A ball valve's housing is closed at one end by this piece, which also carries a pipe port and holds one of the two seats. Distances run outward along the pipe from the ball's centre: the housing, 24 mm across, has its joint face at 10.5 mm, and its M20 x 1 female thread runs from there in to 4 mm. The ball is 18 mm in diameter, and the stem that turns it has a shoulder 9.3 mm across, which reaches out to 4.65 mm; the seat is 15.08 mm across, needs a press fit, and its back must rest at 8.2 mm, within 0.02 mm. A G1/4 male fitting with a stud up to 12 mm long screws in from outside, sealing on a gasket or on its thread, while a spanner holds this piece. The end face may lie at 25 mm at most, and the passage is 10 mm. Pressure is 25 bar, with a 37.5 bar test; 200,000 are made a year.

I forge the cap in CW617N brass, with eight 19 mm flats, and turn it from both ends. A 24.5 mm flange bottoms on the joint face, so the seat's position depends on one distance, 2.3 mm from flange face to pocket floor. Both are cut in the same chucking.

The spigot ends at 4.9 mm, short of the thread's end and 0.25 mm clear of the stem's shoulder, and carries about 3.5 full turns. The test pressure pushes with 3.75 × 314 = 1,180 N, or 11 MPa in the thread. A relief 1.5 mm wide behind the thread lets the flange close fully. Anaerobic resin on the thread seals the joint, which the bare flange would not, and keeps the cap from unscrewing.

The pocket is 15 mm, which grips the seat by 0.08 mm. Its mouth opens to 17 mm: at the spigot's end the ball is 15.1 mm across and would touch a straight edge.

The port has 11 mm of thread and is 12.5 mm deep, which puts the end face at 21.5 mm. A 13.5 mm mouth leaves a flat gasket face out to 18.4 mm.

The part in CadQuery (millimetres):

```python
"""End cap."""

import math

import cadquery as cq

HALF_LENGTH = 21.5
PORT_D = 13.157
MOUTH_D = 13.5
PORT_THREAD, PORT_DEPTH = 11, 12.5  # the thread runs out into a relief, so a 12 mm ISO 1179 stud goes home
FLATS, CORNER_R, FACE_D = 19, 2.5, 18.4
BORE = 10
POCKET_D = 15
SEAT_BACK = 8.2
JOINT_X = -10.5
EDGE = 0.3
FLANGE_D, FLANGE_X, CONE_X, CAP_BLEND = 24.5, -11.4, -12.8, 1.2
CAP_THREAD = 20
SPIGOT_X = -4.9
RELIEF_D, RELIEF_W, THREAD_CHAMFER = 18.6, 1.5, 0.6


def about_x(*points):
    """Half section about the pipe's axis, from (x, diameter) pairs; the axis closes it."""
    return [(points[0][0], 0), *((x, d / 2) for x, d in points), (points[-1][0], 0)]


def port(side):
    """Mouth, thread and relief of the port on that side, from its face inward."""
    steps = [(0, MOUTH_D), ((MOUTH_D - PORT_D) / 2, PORT_D), (PORT_THREAD, PORT_D),
             (PORT_THREAD, MOUTH_D), (PORT_DEPTH, MOUTH_D), (PORT_DEPTH, BORE)]
    return [(side * (HALF_LENGTH - depth), d) for depth, d in steps]


def end_chamfer(side):
    """Section of the ring that is turned off the corners of the flats."""
    x, r = side * HALF_LENGTH, FACE_D / 2
    return [(x, r), (x, r + 2), (x - side * 2, r + 2)]


def turned(section):
    """Solid of revolution of a section about the pipe's axis."""
    return cq.Workplane("XY").polyline(section).close().revolve(360, (0, 0, 0), (1, 0, 0))


def cap_outside(stock=0):
    """The cap's flats, cone and flange as the dies form them; stock lies on the end face, and round and behind the flange."""
    rim_d = FLANGE_D + 2 * stock
    rim_x = CONE_X + (FLANGE_X - CONE_X) * (rim_d - FACE_D) / (FLANGE_D - FACE_D)
    flats = (
        cq.Workplane("YZ")
        .workplane(offset=FLANGE_X)
        .polygon(8, FLATS / math.cos(math.pi / 8))
        .extrude(-(HALF_LENGTH + stock + FLANGE_X))
        .edges("|X")
        .fillet(CORNER_R)
    )
    flange = turned(about_x((CONE_X, FACE_D), (rim_x, rim_d), (JOINT_X + stock, rim_d)))
    # The blend runs where the flats meet the cone
    root = cq.selectors.BoxSelector(
        (CONE_X, -rim_d, -rim_d), (FLANGE_X - EDGE, rim_d, rim_d), boundingbox=True
    )
    return flats.union(flange).edges(root).fillet(CAP_BLEND)


relief = JOINT_X + RELIEF_W
cap = cap_outside().faces(">X").edges().chamfer(EDGE)

# Threaded spigot
cap = cap.union(
    turned(about_x((JOINT_X, RELIEF_D), (relief, RELIEF_D), (relief, CAP_THREAD), (SPIGOT_X - THREAD_CHAMFER, CAP_THREAD),
                   (SPIGOT_X, CAP_THREAD - 2 * THREAD_CHAMFER)))
)

# Port and seat pocket
cap = cap.cut(
    turned(about_x(*port(-1), (-SEAT_BACK, BORE), (-SEAT_BACK, POCKET_D), (SPIGOT_X - 1, POCKET_D),
                   (SPIGOT_X, POCKET_D + 2)))
)
cap = cap.cut(turned(end_chamfer(-1)))

result = cap
```
